- A link between the lid of a shaker and a slide block below it, round the bolt of a cam latch. It guides the lid, keeps it off the block, and holds the latch shut when no plates are loaded.
- Datum: the lid's underside, on the bolt's axis.
- Lid: 2 mm sheet with a 15 mm hole. On it stands a cup with a 15 mm pocket, 5 mm deep.
- Block: 12 mm thick with a 12 mm bore. Its top comes as close as 2.5 mm and is flat for 13 mm round the axis.
- Bolt: 5 mm diameter, right through. It carries a 15 mm washer under the block, 15.2 mm below the datum when latched and 20.7 mm when open.
- Sideways load: about 60 N, going round up to 42 times a second.
- Contact with detergent and 70% ethanol, 4 to 40 °C.
- Quantity: 8,000 a year.

One rubber moulding can do all three jobs, so no separate spring is needed. Chloroprene tolerates the cleaning liquids.

The neck, 15.4 mm across and 7 mm high, is pressed through the lid into the cup and holds both by its 0.4 mm of oversize. A 23 mm flange, 2.5 mm thick, fills the smallest gap between lid and block, so metal cannot strike metal.

The stem is 11.6 mm across and guides the lid in the block's bore with 0.2 mm all round. It reaches 17.6 mm below the lid. Latching squeezes it by 2.4 mm, or 14%, and its push on the washer keeps the lever down without any plates.

Squeezed rubber needs somewhere to go, so I make the bore 7 mm right through. The stem's section of 67 mm² grows by about 11 mm², and the bore and the outer gap leave 26 mm² free. With a 5.2 mm bore, which just clears the bolt, only 9 mm² would be free, and the stem would jam.

The neck needs the wide bore too, as the 15 mm hole leaves only 157 mm² round the bolt. With a 5.2 mm bore the neck's section would be 165 mm², and once pressed in it would grip the bolt, which has to slide 5.5 mm. With 7 mm it is 148 mm², which leaves 9 mm² free. A 6.4 mm bore would leave only 3 mm², and a moulding with bore and neck each 0.2 mm off would use that up; at 7 mm, such a moulding still has 2 mm² free.

CAD program (CadQuery, mm):

```python
"""Latch bush. About the lid's underside. The stem guides the lid in the block; drawn at its free length, it presses the washer and keeps the lever shut."""

import cadquery as cq

TRAY_Z = 196
SHEET = 2
TRAY_T = 2.5
PAD_T = 18
LID_Z = TRAY_Z + TRAY_T + 2 * PAD_T
BLOCK_T = 12
BLOCK_GAP = 2.5
BLOCK_Z = LID_Z - BLOCK_GAP - BLOCK_T / 2
LATCH_BORE = 12
BUSH_D = 15
BUSH_GRIP = 0.4
BUSH_BORE = 7  # room for the pressed-in neck and the squeezed stem to swell
BUSH_PRELOAD = 2.4
WASHER_GAP = 0.7
CUP_H = 7.5
CUP_TOP = 2.5
WASHER_Z = BLOCK_Z - BLOCK_T / 2 - WASHER_GAP


r, neck, top, low = LATCH_BORE / 2 - 0.2, (BUSH_D + BUSH_GRIP) / 2, SHEET + CUP_H - CUP_TOP, WASHER_Z - BUSH_PRELOAD - LID_Z
bush = (
    cq.Workplane("XZ")
    .polyline([(BUSH_BORE / 2, low), (r - 0.5, low), (r, low + 0.5), (r, -BLOCK_GAP), (11.5, -BLOCK_GAP), (11.5, 0), (neck, 0), (neck, top), (BUSH_BORE / 2, top)])
    .close()
    .revolve(360, (0, 0), (0, 1))
    .edges("%CIRCLE")
    .edges(cq.selectors.RadiusNthSelector(-1))
    .fillet(1)
)

result = bush
```
